- Holds 10 litres of crop spray under a drone's hub, with some air, and drains through its lowest part.
- Datum: the aircraft's middle at ground level; x across, y to the rear, z up, in mm.
- Hung by four upright M4 bolts at (±160, ±68), from clamps whose undersides lie at z = 378. The clamps are 25 wide and reach in to x = ±153.
- The legs leave x = ±178 free at that height.
- The hub overhead starts at z = 595 and reaches y = -158. Filling is from above, in front of it, through a welded-in rim of 80 diameter.
- Two packs, together 165 x 172 and 3 kg, ride on top on a tray screwed at (±90, -55) and (±90, 79).
- It also carries a pump (feet 70 x 52), a flow meter (44 apart), a filter (54 apart) with a 24 outlet, and a level probe in a 14 hole.
- 90 N on each bolt.
- 100 a year.

A large hollow piece at 100 a year suits rotation moulding in HDPE, which withstands crop chemicals and needs only a two-part mould, with loose pins for the pockets in its sloping rear. The wall is 3 mm and most corners are well rounded, so that powder fills them. It fills a sharp rim badly, so the rims of the gutters have a radius of 2 mm.

The body is 302 x 321 mm, with its top at z = 407. Below z = 335 all sides slope to a sump floor of 120 x 150 mm with the outlet in it. A neck reaches forward, with the filler's centre at y = -268, clear of the hub.

The packs' tray stands on 2 mm bosses in a well 20 mm deep, which keeps them low. Two gutters drain the well to the rear. They are 7 mm deep, which leaves room for the 2 mm radius of their rims and 3 mm at their floors.

Four lugs, 20 mm thick, take the bolts. Their 7.5 mm holes leave room for steel spacers, so tightening doesn't crush the plastic. The body is narrow enough to clear the clamps by 2.8 mm, which covers a moulding error of 1 % (1.5 mm). Notches in a wider body would end in sharp rims beside the lugs.

Tray, pump, meter and filter screw into heat-set inserts in twelve blind pockets. The wall closes behind each pocket, so no screw can leak.

The model, in FreeCAD:

```python
"""Tank."""

import math
import FreeCAD as App
import Part
from FreeCAD import Vector

LEG_Y = 68
TANK_WALL, TANK_W, TANK_FRONT, TANK_REAR, TANK_CORNER, TANK_SHOULDER = 3, 302, -163, 158, 48, 40
TANK_TOP, TANK_GIRTH, SUMP_Z, SUMP_W, SUMP_L, SUMP_Y, OUTLET_Y, METER_Y = 407, 335, 229, 120, 150, 22, -10, 68  # 10 litres and 6 % of air
NECK_Y, NECK_W, NECK_Z, NECK_RISE, NECK_DEPTH, NECK_UNDER, NECK_ROOT, FILLER_D = -268, 102, 414, 5, 42, 10, -110, 80
WELL_W, WELL_Z = 206, 387
GUTTER_X, GUTTER_W, GUTTER_Y, GUTTER_DEPTH, GUTTER_FALL, GUTTER_RIM = 58, 24, 70, 7, 2, 2  # two gutters drain the well to the rear; their rims are rounded
LUG_W, LUG_TOP, LUG_H, LUG_ROOT, LUG_END, LUG_BOLT_X, LUG_HOLE = 40, 378, 20, 114, 174, 160, 7.5
BOSS_D, BOSS_H, OUTLET_D, PROBE_D = 12, 2, 24, 14
INSERT_D = 5.6
INSERT_SEAT = 8.5
POCKET_D = 5
POCKET_L = 10
FILTER_FEET = 54
PUMP_DOWN, PUMP_FEET, METER_FEET, PROBE_AT = 52, (70, 52), 44, (0, 102)  # down the rear slope
TRAY_SCREWS = [(x, y) for x in (-90, 90) for y in (-55, 79)]
TRAY_Z = WELL_Z + BOSS_H
X_AXIS, Z_AXIS = Vector(1, 0, 0), Vector(0, 0, 1)


def pos(x, y, z=0):
    """A placement without rotation."""
    return App.Placement(Vector(x, y, z), App.Rotation())


NECK_TOP = App.Placement(Vector(0, NECK_Y, NECK_Z), App.Rotation(X_AXIS, -NECK_RISE))
NECK_UNDERSIDE = App.Placement(Vector(0, NECK_Y, NECK_Z - NECK_DEPTH), App.Rotation(X_AXIS, -NECK_UNDER))
_fall = Vector(0, SUMP_Y + SUMP_L / 2 - TANK_REAR, SUMP_Z - TANK_GIRTH)
REAR_SLOPE = App.Placement(Vector(0, TANK_REAR, TANK_GIRTH), App.Rotation(Vector(0, 1, 0), _fall))  # y runs down the slope, z out of the tank
METER_SEAT, FILTER_SEAT = (App.Placement(Vector(0, y, SUMP_Z), App.Rotation(X_AXIS, 180)) for y in (METER_Y, OUTLET_Y))
INSERTS = [*[pos(x, y, TRAY_Z) for x, y in TRAY_SCREWS],  # z out of the tank
           *[REAR_SLOPE * pos(x * PUMP_FEET[0] / 2, PUMP_DOWN + y * PUMP_FEET[1] / 2) for x in (-1, 1) for y in (-1, 1)],
           *[seat * pos(x * feet / 2, 0) for seat, feet in ((METER_SEAT, METER_FEET), (FILTER_SEAT, FILTER_FEET)) for x in (-1, 1)]]
LUGS = [(x, y) for x in (LUG_BOLT_X, -LUG_BOLT_X) for y in (-LEG_Y, LEG_Y)]


def placed(shape, placement):
    """A copy of shape, moved by placement."""
    return shape.transformed(placement.toMatrix())


def rounded_rectangle(width, length, radius, centre):
    """A rectangular wire with round corners, parallel to XY."""
    x, y = width / 2 - radius, length / 2 - radius
    arcs = [Part.makeCircle(radius, centre + Vector(cx, cy, 0), Z_AXIS, a, a + 90)
            for cx, cy, a in ((x, y, 0), (-x, y, 90), (-x, -y, 180), (x, -y, 270))]
    edges = []
    for arc, following in zip(arcs, arcs[1:] + arcs[:1]):
        edges += [arc, Part.makeLine(arc.valueAt(arc.LastParameter), following.valueAt(following.FirstParameter))]
    return Part.Wire(edges)


def edges_at(shape, z):
    """The edges of shape whose centres are at height z."""
    return [e for e in shape.Edges if abs(e.CenterOfMass.z - z) < 0.01]


def new_edges(shape, *sources):
    """The edges of shape that lie on no edge of the sources."""
    old = Part.makeCompound([e for source in sources for e in source.Edges if not e.Degenerated])
    found = []
    for e in shape.Edges:
        if e.Degenerated:
            continue
        middle = Part.Vertex(e.valueAt((e.FirstParameter + e.LastParameter) / 2))
        if middle.distToShape(old)[0] > 0.001:
            found.append(e)
    return found


def tank_body(inset):
    """The tank as a solid, its faces set in by inset."""
    bevel = inset * math.tan(math.radians(22.5))

    r = NECK_W / 2 - inset
    front_right, front_left = Vector(r, NECK_Y, TANK_GIRTH), Vector(-r, NECK_Y, TANK_GIRTH)
    root_right, root_left = Vector(r, NECK_ROOT, TANK_GIRTH), Vector(-r, NECK_ROOT, TANK_GIRTH)
    outline = Part.Wire([
        Part.Arc(front_left, Vector(0, NECK_Y - r, TANK_GIRTH), front_right).toShape(),
        Part.makeLine(front_right, root_right),
        Part.makeLine(root_right, root_left),
        Part.makeLine(root_left, front_left),
    ])
    neck = Part.Face(outline).extrude(Vector(0, 0, 100))
    neck = neck.cut(placed(Part.makeBox(400, 400, 100, Vector(-200, -200, -inset)), NECK_TOP))
    neck = neck.cut(placed(Part.makeBox(400, 400, 100, Vector(-200, -200, inset - 100)), NECK_UNDERSIDE))
    neck = neck.makeFillet(6 - inset, [e for e in neck.Edges if e.BoundBox.YLength > 1])

    well = Part.Face(rounded_rectangle(WELL_W + 2 * inset, WELL_W + 2 * inset, 10 + inset,
                                       Vector(0, 0, WELL_Z - inset))).extrude(Vector(0, 0, 50))
    well = well.makeFillet(3 + inset, edges_at(well, WELL_Z - inset))

    gutter_l = TANK_REAR - GUTTER_Y + GUTTER_W
    gutter = Part.Face(rounded_rectangle(GUTTER_W + 2 * inset, gutter_l, 6 + inset,
                                         Vector(0, gutter_l / 2 - inset, -inset))).extrude(Vector(0, 0, 50))
    gutter = gutter.makeFillet(3 + inset, edges_at(gutter, -inset))

    lug = Part.makeBox(LUG_END - LUG_ROOT - inset, LUG_W - 2 * inset, LUG_H - 2 * inset,
                       Vector(LUG_ROOT, inset - LUG_W / 2, LUG_TOP + inset - LUG_H))
    lug = lug.makeFillet(6 - inset, [e for e in lug.Edges if e.CenterOfMass.x > LUG_ROOT + 1])

    sump = rounded_rectangle(SUMP_W - 2 * bevel, SUMP_L - 2 * bevel, 24 - bevel, Vector(0, SUMP_Y, SUMP_Z + inset))
    girth = rounded_rectangle(TANK_W - 2 * inset, TANK_REAR - TANK_FRONT - 2 * inset, TANK_CORNER - inset,
                              Vector(0, (TANK_FRONT + TANK_REAR) / 2, TANK_GIRTH + bevel))
    body = Part.makeLoft([sump, girth], True)
    body = body.fuse(Part.Face(girth).extrude(Vector(0, 0, TANK_TOP - inset - TANK_GIRTH - bevel))).removeSplitter()
    body = body.makeFillet(TANK_SHOULDER - inset, edges_at(body, TANK_TOP - inset))
    body = body.makeFillet(12 - inset, edges_at(body, SUMP_Z + inset) + edges_at(body, TANK_GIRTH + bevel))

    before = body
    body = before.fuse(neck).removeSplitter()
    body = body.makeFillet(3 + inset, new_edges(body, before, neck))

    before = body
    body = before.cut(well)
    body = body.makeFillet(6 - inset, new_edges(body, before, well))

    before = body
    gutters = [placed(gutter, App.Placement(Vector(x, GUTTER_Y, WELL_Z - GUTTER_DEPTH), App.Rotation(X_AXIS, -GUTTER_FALL)))
               for x in (-GUTTER_X, GUTTER_X)]
    body = before.cut(gutters)
    if not inset:
        body = body.makeFillet(GUTTER_RIM, new_edges(body, before, *gutters))  # on the mould's side only
        body = body.fuse([Part.makeCone(BOSS_D / 2 + BOSS_H, BOSS_D / 2, BOSS_H, Vector(x, y, WELL_Z))
                          for x, y in TRAY_SCREWS]).removeSplitter()  # the tray stands on these

    before = body
    corners = [App.Placement(Vector(0, y, 0), App.Rotation(Z_AXIS, a)) for y in (-LEG_Y, LEG_Y) for a in (0, 180)]
    lugs = [placed(lug, corner) for corner in corners]
    body = before.fuse(lugs).removeSplitter()
    body = body.makeFillet(1 + inset, new_edges(body, before, *lugs))
    return body.cut([Part.makeCylinder(LUG_HOLE / 2 + inset, LUG_H + 2, Vector(x, y, LUG_TOP - LUG_H - 2)) for x, y in LUGS])


sheath_l = POCKET_L + TANK_WALL - BOSS_H
sheath = Part.makeCylinder(POCKET_D / 2 + TANK_WALL, sheath_l, Vector(0, 0, -sheath_l))
sheath = sheath.makeFillet(TANK_WALL, edges_at(sheath, -sheath_l))

part = tank_body(0).cut(tank_body(TANK_WALL))
part = part.fuse([placed(sheath, place * pos(0, 0, -BOSS_H)) for place in INSERTS]).removeSplitter()  # the wall closes over each pocket
pocket = Part.makeCylinder(POCKET_D / 2, POCKET_L, Vector(0, 0, -POCKET_L))
part = part.cut([placed(pocket, place) for place in INSERTS])
seat = Part.makeCylinder(INSERT_D / 2, INSERT_SEAT, Vector(0, 0, -INSERT_SEAT))
part = part.cut([placed(seat, place) for place in INSERTS])
part = part.cut([
    placed(Part.makeCylinder(d / 2, 4 * TANK_WALL, Vector(0, 0, -2 * TANK_WALL)), place)
    for d, place in ((FILLER_D, NECK_TOP),
                     (OUTLET_D, pos(0, OUTLET_Y, SUMP_Z)),
                     (PROBE_D, REAR_SLOPE * pos(*PROBE_AT)))
])

result = part
Part.show(result)
```
